- Ends a leg link at its joint: carries the joint's bearings and anchors two air muscles. Eight a year, for hips and ankles.
- Datum: joint axis. x along it, y fore-aft, z away from the tube.
- Tube: 44 × 94 outside, bore 41 × 91, corners R16.5; its end at z −26.
- Bearings: two 20 × 37 × 9, flanges 40 × 2 on the faces x ±22.
- Muscles at y ±24: 28 mm flanges, tops at z −15, each under a 13 × 28 load cell with M6 in its top and a 1.5 mm side lead. Pull 1,500 N each.
- From −x: 9.6 mm air fittings at y ±24, z −19; lead plugs that pass an 8 mm hole, at y ±24, z 10; a plate on two M4 at y ±29, z −9.
- 8 mm dowels, 11 deep, 27 from the axis: level on −x, 18° lower on +x.
- At hips, a bracket on top, pulled down by 3,600 N 90 mm ahead.
- Dry, indoors.

The head has accurate bores on several faces and only eight are needed, so it is milled from 6061. Both 37 mm seats are bored in one pass, which keeps the bearings in line.

A 16 mm spigot enters the tube with 0.25 mm a side for epoxy. The muscles pull the head onto the tube's end, so the shoulder carries their force and the glue mainly bending.

Each load cell stands in a 17 mm well that stops 8 mm below the top. An M6 screw through that floor holds the muscle. Where its 10 mm head bears directly, 1,500 N on 44 mm² is 34 MPa. The wells lie 1.5 mm off centre, leaving 3.5 mm beside the cell for its lead.

At y 24 the wells break into the bearing bore by 3 mm. That is harmless: they reach only 10 mm from the middle, and the bearings start at 15. The spigot is hollowed to a 2.25 mm wall.

The model, in CadQuery:

```python
"""Joint head. Bonded into the tube: carries the joint's bearings, and the two muscles on their load cells."""

import math
import cadquery as cq

TUBE_W, TUBE_D, TUBE_WALL, TUBE_R = 44, 94, 1.5, 18
SIDE = TUBE_W / 2
PRESS = 0.02
TUBE_PLAY = 0.25  # a side, in the tube's raw bore; the head's epoxy fills it
HEAD_TOP, HEAD_TOP_HALF, SHOULDER, SPIGOT = 21, 33, 26, 16
CARRIER_SCREWS = ((-29, -9), (29, -9))
LEAD_HOLE, LEAD_HOLES = 8, ((-24, 10), (24, 10))  # a sensor's plug passes
CELL_BORE, CELL_BORE_OFF, HEAD_POCKET = 17, 1.5, ((10, 22, 8), (2, 26, 16))
MUSCLE_Y = 24
MUSCLE_TOP = 15
FLANGE_D = 28
HEAD_FLANGE = 8
PORT_DEPTH = MUSCLE_TOP + HEAD_FLANGE / 2
CELL_L = 28
PEG_R = 27
PEG_D = 8
PEG_SEAT = 11
HIP_PEG_AT = -18
BEARING_OD = 37  # F6904, at hip and ankle


def polar(r, angle):
    return r * math.cos(math.radians(angle)), r * math.sin(math.radians(angle))


PITCH = {2.5: 0.45, 3: 0.5, 4: 0.7, 5: 0.8, 6: 1.0, 8: 1.25, 10: 1.0, 12: 1.0}


def rounded_block(w, d, r, bottom, top):
    """An upright block with rounded corners, between two heights."""
    return cq.Workplane("XY", origin=(0, 0, bottom)).rect(w, d).extrude(top - bottom).edges("|Z").fillet(r)


def hole(side, points, d, depth):
    """Cutters for holes at (y, z) into the head's left (-1) or right (1) side."""
    return cq.Workplane("YZ", origin=(side * SIDE, 0, 0)).pushPoints(points).circle(d / 2).extrude(-side * depth)


def tapped(side, points, d, depth):
    """A blind thread with its core hole below."""
    return hole(side, points, d, depth).union(hole(side, points, d - PITCH[d], depth + 2 * PITCH[d]))


def reamed(side, points, d, depth):
    """A blind seat with the end of its drilled hole below."""
    return hole(side, points, d, depth).union(hole(side, points, round(d - 0.2, 1), depth + 0.6))


inset = TUBE_WALL + TUBE_PLAY
muscles = [(0, -MUSCLE_Y), (0, MUSCLE_Y)]

head = rounded_block(TUBE_W, TUBE_D, TUBE_R, -SHOULDER, HEAD_TOP).union(
    rounded_block(TUBE_W - 2 * inset, TUBE_D - 2 * inset, TUBE_R - inset, -SHOULDER - SPIGOT, -SHOULDER)
)

for s in (-1, 1):
    corner = (
        cq.Workplane("YZ")
        .polyline([(s * HEAD_TOP_HALF, HEAD_TOP), (s * TUBE_D / 2, HEAD_TOP), (s * TUBE_D / 2, -MUSCLE_TOP - 5)])
        .close()
        .extrude(SIDE, both=True)
    )
    head = head.cut(corner)

head = head.cut(rounded_block(TUBE_W - 8, TUBE_D - 8, TUBE_R - 2, -SHOULDER - SPIGOT, -SHOULDER))

# pockets for the muscles' flanges
pocket_depth = SHOULDER - MUSCLE_TOP + 0.5
shoulder = cq.Workplane("XY", origin=(0, 0, -SHOULDER))
(x1, y1, r1), (x2, y2, r2) = HEAD_POCKET
pocket = (
    shoulder.moveTo(-x1, y1 - r1)
    .lineTo(x1, y1 - r1)
    .tangentArcPoint((r1, r1))
    .lineTo(x2 + r2, y2)
    .tangentArcPoint((-r2, r2))
    .lineTo(-x2, y2 + r2)
    .tangentArcPoint((-r2, -r2))
    .lineTo(-x1 - r1, y1)
    .tangentArcPoint((r1, -r1))
    .close()
    .extrude(pocket_depth)
)
head = head.cut(pocket).cut(pocket.rotate((0, 0, 0), (0, 0, 1), 180))
head = head.cut(shoulder.pushPoints(muscles).circle(FLANGE_D / 2 + 0.5).extrude(pocket_depth))

# off centre: a cell's lead slides up beside it
head = head.cut(
    shoulder.pushPoints([(-CELL_BORE_OFF, y) for _, y in muscles])
    .circle(CELL_BORE / 2)
    .extrude(SHOULDER - MUSCLE_TOP + CELL_L)
)
head = head.cut(cq.Workplane("XY").pushPoints(muscles).circle(6.6 / 2).extrude(HEAD_TOP))

# the bearings' bore, with a lead-in at both ends
bore_r, lead = (BEARING_OD - PRESS) / 2, 0.5
bore = (
    cq.Workplane("XY")
    .polyline([
        (-SIDE, 0),
        (-SIDE, bore_r + lead),
        (-SIDE + lead, bore_r),
        (SIDE - lead, bore_r),
        (SIDE, bore_r + lead),
        (SIDE, 0),
    ])
    .close()
    .revolve(360, (0, 0, 0), (1, 0, 0))
)
head = head.cut(bore)

for side, at in ((-1, 0), (1, HIP_PEG_AT)):
    pegs = [polar(PEG_R, 90 + s * (90 - at)) for s in (-1, 1)]
    head = head.cut(reamed(side, pegs, PEG_D - PRESS, PEG_SEAT))

head = head.cut(hole(-1, [(y, -PORT_DEPTH) for _, y in muscles], 10.5, SIDE - 6))
head = head.cut(hole(-1, LEAD_HOLES, LEAD_HOLE, SIDE - 6))
head = head.cut(tapped(-1, CARRIER_SCREWS, 4, 8))

result = head
```
